The loose wooden top of a kitchen trolley sits in a shallow metal surround. Design one half of that surround; two identical halves make the ring, so 60,000 a year.

From the trolley's centre, the board measures 578 x 378 mm with 24 mm corners, and it should have 1 to 3 mm of room all round. Its underside lies 7 mm below the surround's top edge. Plates in the corners, which join the surround to posts at ±275 and ±175, meet its inner face 9 to 11 mm below that edge. The halves meet in the middle of each short side, inside a connector made to suit them. It covers 60 mm of each half and is also the push handle, so expect 75 N on it, outward or inward. The finished trolley has to stay light.

Splitting the ring at the short sides gives a U, which a bender can make without the bar running into itself. It is flat S235 bar, 16 x 4 mm, bent the easy way, across its thickness.

The 16 mm height reaches 7 mm up past the board's underside and leaves bar below the corner plates for their weld. At the connector's end, with the posts as supports, the push gives 37.5 N x 115 mm on a section modulus of 43 mm³, or about 100 MPa against 235.

The ring is 590 x 390 mm outside, which leaves 2 mm round the board. Both bends have a 28 mm centre-line radius, so the inside is 26 mm and the same gap runs round the board's 24 mm corners.

Each leg has over 160 mm of straight for the bender's clamp and the connector. It stops 0.5 mm short of the middle, so that two halves never butt before they are in place.

The model, in OpenSCAD:

```openscad
/* Frame half. The origin is the trolley's centre in plan and the middle of the bar's height, so the top edge lies at z = 8. */

$fn = 96;

FRAME_L = 590; // outside
FRAME_W = 390;
FRAME_R = 30;
BAR_H = 16;
BAR_T = 4;
BAR_R = 0.5;
BAR_GAP = 1; // between the halves inside a sleeve
HALF_W = (FRAME_W - BAR_GAP) / 2;

corner_x = FRAME_L / 2 - FRAME_R; // centre of the corner bend
corner_y = BAR_GAP / 2 + HALF_W - FRAME_R;
eps = 0.01;

// Bar section, at its distance from the centre of the bend
module section() {
    translate([FRAME_R - BAR_T / 2, 0])
        offset(r = BAR_R)
            square([BAR_T - 2 * BAR_R, BAR_H - 2 * BAR_R], center = true);
}

module leg() {
    translate([corner_x, corner_y + eps, 0])
        rotate([90, 0, 0])
            linear_extrude(height = HALF_W - FRAME_R + eps)
                section();
}

module corner() {
    translate([corner_x, corner_y, 0])
        rotate_extrude(angle = 90)
            section();
}

module back() {
    translate([-corner_x - eps, corner_y, 0])
        rotate([90, 0, 90])
            linear_extrude(height = 2 * (corner_x + eps))
                section();
}

module half() {
    union() {
        back();
        for (side = [0, 1])
            mirror([side, 0, 0]) {
                leg();
                corner();
            }
    }
}

half();
```
